Two coil springs share the bore of a pipette's snout, and this part stands between them and guides the piston rod, Ø1.785 mm, which slides 11 mm through it. The datum is a shoulder in the snout where the bore steps from Ø6.8 mm above to Ø4.5 mm below. The upper spring, Ø6.1 mm outside and Ø5.0 mm inside, pushes down with 3.7 to 7.2 N. The lower one, Ø3.6 mm outside and Ø2.8 mm inside, pushes up with 2.5 N and needs its seat 3 mm below the shoulder. The piston's head comes down to 9 mm above the shoulder. It must lift out by hand for cleaning and bear steam at 121 °C; 50,000 a year.

The upper spring always wins, by at least 1.2 N, so the part needs no fastening. A flange, Ø6.6 and 1.5 mm thick, simply rests on the shoulder and lifts out once the snout is open.

Below the flange, a tail of Ø4.2 to 4.3 reaches down 3 mm and gives the lower spring its flat seat. Above, a spigot 2 mm tall and at most Ø4.8 centres the upper spring from inside. It ends 3.5 mm above the shoulder, well short of the piston's head.

The bore is Ø1.985 at its narrow lower end, 0.1 mm of play a side: enough to steer the rod without gripping it, since sealing is done elsewhere. Acetal slides on polished steel with little friction and stands short steam cycles. The mould is a plain two-plate tool, parted halfway up the flange, with a pin for the bore.

The model, in OpenSCAD:

```openscad
// Bush.

$fn = 96;

PLAY = 0.1;
ROD_D = 1.785;
CONE_BORE = 6.8;
BUSH_T = 1.5;
BUSH_TAIL = 3;

bore = ROD_D / 2 + PLAY;
flange = CONE_BORE / 2 - PLAY;

// (radius, height) points, turned about z
rotate_extrude()
    polygon([
        [bore, -BUSH_TAIL],
        [2.1, -BUSH_TAIL],
        [2.15, 0],
        [flange, 0],
        [flange, BUSH_T],
        [2.4, BUSH_T],
        [2.3, BUSH_T + 2],
        [bore + 0.06, BUSH_T + 2]
    ]);
```
